- Connects the suction line of a press brake's pump to the oil tank; 58 l/min pass through it.
- It is joined oil-tight to the outside of the tank's rear wall, 4 mm of mild steel, over a round opening of 54. Datum: centre of that opening, on the wall's outer face.
- From inside, a strainer with a G1 1/2 stud screws into it. The stud reaches 14 beyond the wall's outer face.
- Outside, a gate valve with an SAE 2 inch flange, 104 x 76, seals on it. Its four M12 screws stand at 77.8 x 42.9 and reach 15 into the part.
- No screw hole may open into the oil.
- One for each machine, 20 a year.

The tank wall is too thin for any of these threads, so the port is a thick pad welded onto it. S235 flat bar welds well to the wall, and milling gives the valve's seal a flat face.

The pad is 20 thick. The valve's screws need 15 of that and the strainer's stud 14, so neither runs out of thread. Its outline is that of the valve's flange, 104 x 76 with corners of 12.

The middle is tapped G1 1/2 right through, so the strainer needs no adapter. I cut this thread after the pad is welded on, because the seam's heat could pull it out of round.

The four M12 holes also go through the pad, but they end against the tank wall, 11 mm outside its opening. A second seam, inside that opening, has to keep oil from creeping between pad and wall to them. Between the large thread and each screw 14 mm of steel remain.

The part in OpenSCAD (millimetres):

```openscad
// Suction port. Tapped for the strainer.

$fn = 96;
eps = 0.01;

// The two ends of a size about its middle.
function span(size, middle = 0) = [middle - size / 2, middle + size / 2];

G112 = 47.8;
SAE_T = 20;
SAE_SCREWS = [for (u = span(77.8), v = span(42.9)) [u, v]];
SAE_FLANGE = [104, 76];

// Holes through the flange; tapped ones are drawn at their major diameter.
module drill(points, diameter, depth) {
    for (p = points)
        translate([p[0], p[1], -eps])
            cylinder(d = diameter, h = depth + 2 * eps);
}

// A rectangle with rounded corners, centred on the origin.
module oblong(size, radius) {
    offset(r = radius)
        square([size[0] - 2 * radius, size[1] - 2 * radius], center = true);
}

size = SAE_FLANGE;
screw_places = SAE_SCREWS;
bore = G112;

module pad() {
    difference() {
        linear_extrude(height = SAE_T)
            oblong(size, 12);
        drill([[0, 0]], bore, SAE_T);
        drill(screw_places, 12, SAE_T);
    }
}

pad();
```
